Inside a robot's wrist an idler gear turns on two ball bearings, and this part holds them on the inside of a cover. The cover's boss has a 14 mm bore, 8 mm deep, with a 4 mm floor through which an M5 × 12 screw enters from outside. From the boss's face inward come a 0.5 mm shim and an 11 mm stack: two 15 × 24 × 5 mm bearings with a 1 mm spacer between their inner rings. The nearest part beyond, the turning rear of a gear reducer, is 14 mm from the boss's face. The gear, centred on the stack, pushes sideways with up to 1,300 N, and everything runs in grease. Each robot has two, so 600 are made a year.

One screw should both fix the pin and clamp the bearings. The pin is therefore a stepped shaft with a collar at its inner end. The screw draws the collar against the bearings, and these against the shim and the boss.

The collar is 17.5 mm in diameter, so it bears on the inner ring only, and 1.5 mm thick, which leaves 1 mm to the turning reducer. The bearing seat is 15.01 mm for a light press. The tail, 13.98 mm, slides into the boss and ends 0.5 mm above its floor, so the clamping force goes through the bearings.

The load acts 6 mm from the boss. 1,300 × 6 / 264 mm³ gives 30 MPa in the tail, little for C45. The pin is turned from bar, its seats are ground, and the M5 thread is 9.5 mm deep.

The model, in CadQuery:

```python
"""Idle pin. Its z starts at the collar's inner end and runs outward; the boss's face is at z = 13."""

import cadquery as cq

PITCH = 0.8  # ISO 261, M5
SNUG = 0.01  # a journal is this much over its size, and a seat for a bearing or key this much under
D15 = 15 + SNUG
PIN_SEAT = 14
IDLE_PIN = [(17.5, 0, 1.5), (D15, 1.5, 12.8), (PIN_SEAT - 2 * SNUG, 12.8, 20.5)]  # diameter, from, up to
EDGE = 0.5

# blind: tapped, and drilled two pitches deeper
d, mouth, floor = 5, 20.5, 11
core = round(d - PITCH + 0.01, 1)
bottom = floor - 2 * PITCH

pin = cq.Workplane("XY")
for diameter, start, end in IDLE_PIN:
    pin = pin.union(cq.Workplane("XY", origin=(0, 0, start)).circle(diameter / 2).extrude(end - start))

result = (
    pin.faces("<Z or >Z").edges().chamfer(EDGE)
    .faces(">Z").workplane(origin=(0, 0, mouth))
    .cboreHole(core, d, mouth - floor, mouth - bottom)
)
```
